Between a jack's pump handle and its running gear sits this lever, 3,000 a year, which turns on a 12 mm bolt between ears 30 mm apart. Measured from the bolt, out from the jack's bar and up along the handle, a link 12 mm thick bears on a 12 mm pin at 18 out and 13 up with 25 kN; the handle, a 33.3 mm tube, has its axis 22 out, stands 86 up and is kept by a 5 mm spring pin at 100 up. The hand pulls with 800 N at 858 up, and at 150.5 up a ring of 3.5 mm wire, 47.3 mm inside, must grip the lever yet turn on it; rain must be able to run out.

The short arm carries the large force, so the lower end is a fork. Two 7 mm cheeks, 14 mm apart and 28 over the outside, hold the pin at both ends: 25,000 / (2 × 7 × 12) is about 150 MPa of bearing pressure, well within ductile iron.

The tube sits 78 mm deep. With 800 N acting 694 mm beyond the mouth, its lower end presses on the bore with 800 × 694 / 78, or 7 kN. The barrel has 5.5 mm of wall, and a 49.5 mm collar strengthens the mouth. The collar's round groove, 1 mm deep, takes the wire ring.

A sand casting with one core gives the bore, the fork and a drain between them. The core also reaches out through a window in the front wall. The bore is 35 mm as cast, loose enough for the tube without machining. Only the two 12.2 mm fork holes and the 5 mm pin hole are drilled.

The model, in FreeCAD:

```python
"""Handle socket."""

import math

import FreeCAD as App
import Part
from FreeCAD import Vector

DRAFT = 1.5
PIVOT_HOLE = 12.2
HANDLE_X = 22
HANDLE_SEAT = 86
BARREL_D, SOCKET_BORE, COLLAR_D, COLLAR_Z = 46, 35, 49.5, (146.5, 164)
NECK_D, NECK_Z, HEEL_Z = 40.5, (46, 75), 9
CRANK, HUB_R, CHEEK_IN, CHEEK_OUT = (18, 13), 14.5, 7, 14  # the short arm, 22 long
CHEEK = [(0, 0), (21, 10), (27, 30), (22, 36)]  # the fork's outline lies HUB_R outside these corners
CROTCH_Z, DRAIN_X = 33, (11, 36)
WINDOW, WINDOW_Z = (54, 22), 119  # the back wall is closed
HANDLE_PIN_D = 5
HANDLE_PIN_Z = 100
CLIP_D = 3.5
CLIP_Z = 150.5
GROOVE_H = 1
GROOVE_R = (COLLAR_D + CLIP_D) / 2 - GROOVE_H

ORIGIN = Vector(0, 0, 0)
X_AXIS, Y_AXIS, Z_AXIS = Vector(1, 0, 0), Vector(0, 1, 0), Vector(0, 0, 1)


def inset(depth):
    """How far a drafted wall has moved in at this depth."""
    return depth * math.tan(math.radians(DRAFT))


def twin(half, edge):
    """A drafted pad with a rounded outer edge, to both sides of the parting plane."""
    outer = min(half.Faces, key=lambda face: face.CenterOfMass.y)
    half = half.makeFillet(edge, outer.Edges)
    return half.fuse(half.mirror(ORIGIN, Y_AXIS))


def slot_outline(depth):
    """The slot of the fork and the drain above it, with rounded corners where they meet."""
    y = -depth
    radius = 4 + inset(depth)
    left, right, z = DRAIN_X[0] - 4, DRAIN_X[1] + 4, CROTCH_Z + 4  # centres of the rounded corners
    diagonal = radius * math.sqrt(0.5)
    crotch = z - radius
    top = HANDLE_SEAT + 6
    fork = Part.makePolygon([
        Vector(right, y, crotch), Vector(62, y, crotch), Vector(62, y, -30),
        Vector(-30, y, -30), Vector(-30, y, crotch), Vector(left, y, crotch),
    ])
    left_corner = Part.Arc(
        Vector(left, y, crotch),
        Vector(left + diagonal, y, z - diagonal),
        Vector(left + radius, y, z),
    ).toShape()
    drain = Part.makePolygon([
        Vector(left + radius, y, z), Vector(left + radius, y, top),
        Vector(right - radius, y, top), Vector(right - radius, y, z),
    ])
    right_corner = Part.Arc(
        Vector(right - radius, y, z),
        Vector(right - diagonal, y, z - diagonal),
        Vector(right, y, crotch),
    ).toShape()
    return Part.Wire(fork.Edges + [left_corner] + drain.Edges + [right_corner])


def cheek_outline(depth):
    corners = [Vector(x, -depth, z) for x, z in CHEEK]
    return Part.makePolygon(corners + corners[:1]).makeOffset2D(HUB_R - inset(depth))


def window_outline(depth):
    y = depth - BARREL_D / 2
    radius = WINDOW[1] / 2 - inset(depth)
    reach = (WINDOW[0] - WINDOW[1]) / 2
    low, high = WINDOW_Z - reach, WINDOW_Z + reach
    left, right = HANDLE_X - radius, HANDLE_X + radius
    return Part.Wire([
        Part.Arc(Vector(right, y, high), Vector(HANDLE_X, y, high + radius), Vector(left, y, high)).toShape(),
        Part.makeLine(Vector(left, y, high), Vector(left, y, low)),
        Part.Arc(Vector(left, y, low), Vector(HANDLE_X, y, low - radius), Vector(right, y, low)).toShape(),
        Part.makeLine(Vector(right, y, low), Vector(right, y, high)),
    ])


def cross_prism(points):
    """A long prism along X on a (y, z) outline."""
    corners = [Vector(-60, y, z) for y, z in points]
    return Part.Face(Part.makePolygon(corners + corners[:1])).extrude(Vector(120, 0, 0))


def socket_core():
    """The bore for the handle and the slot of the fork, with a drain between them."""
    slot = Part.makeLoft([slot_outline(0), slot_outline(CHEEK_IN)], True, True)
    bore = Part.makeCylinder(
        SOCKET_BORE / 2, COLLAR_Z[1] - HANDLE_SEAT + 25, Vector(HANDLE_X, 0, HANDLE_SEAT)
    )
    return bore.fuse(twin(slot, 2))


def socket_casting():
    neck_x = HANDLE_X + (BARREL_D - NECK_D) / 2
    neck = Part.makeCylinder(NECK_D / 2, NECK_Z[0] - HEEL_Z, Vector(neck_x, 0, HEEL_Z))
    heel = [edge for edge in neck.Edges if edge.BoundBox.ZMax < HEEL_Z + 1]
    neck = neck.makeFillet(NECK_D / 2 - 2, heel)
    shoulder = Part.makeLoft([
        Part.Wire(Part.makeCircle(NECK_D / 2, Vector(neck_x, 0, NECK_Z[0]), Z_AXIS)),
        Part.Wire(Part.makeCircle(BARREL_D / 2, Vector(HANDLE_X, 0, NECK_Z[1]), Z_AXIS)),
    ], True)

    barrel = Part.makeCylinder(BARREL_D / 2, COLLAR_Z[0] - NECK_Z[1], Vector(HANDLE_X, 0, NECK_Z[1]))
    collar = Part.makeCylinder(COLLAR_D / 2, COLLAR_Z[1] - COLLAR_Z[0], Vector(HANDLE_X, 0, COLLAR_Z[0]))
    rims = [edge for edge in collar.Edges if edge.BoundBox.ZLength < 1]
    collar = collar.makeFillet(1.2, rims)
    groove = Part.makeTorus(GROOVE_R + 0.2, CLIP_D / 2 + 0.2, Vector(HANDLE_X, 0, CLIP_Z))
    collar = collar.cut(groove)

    flank = cross_prism([(CHEEK_OUT, 0), (30, 0), (30, NECK_Z[1] + 20), (CHEEK_OUT, NECK_Z[0] - 2)])
    roof = cross_prism([
        (0, COLLAR_Z[1] - 0.2), (30, COLLAR_Z[1] - 1), (30, COLLAR_Z[1] + 1),
        (-30, COLLAR_Z[1] + 1), (-30, COLLAR_Z[1] - 1),
    ])
    cheek = Part.makeLoft([cheek_outline(0), cheek_outline(CHEEK_OUT)], True, True)
    window = Part.makeLoft([window_outline(0), window_outline(BARREL_D / 2 - CHEEK_IN)], True, True)
    return (
        neck.fuse(shoulder)
        .fuse(barrel)
        .fuse(collar)
        .cut(flank)
        .cut(flank.mirror(ORIGIN, Y_AXIS))
        .cut(roof)
        .fuse(twin(cheek, 2))
        .cut(socket_core())
        .cut(window)
    )


result = socket_casting()
for x, z in [(0, 0), CRANK]:
    result = result.cut(Part.makeCylinder(PIVOT_HOLE / 2, 200, Vector(x, -100, z), Y_AXIS))
handle_pin = Part.makeCylinder(
    HANDLE_PIN_D / 2, COLLAR_D, Vector(HANDLE_X - COLLAR_D / 2, 0, HANDLE_PIN_Z), X_AXIS
)

result = result.cut(handle_pin).removeSplitter()
Part.show(result)
```
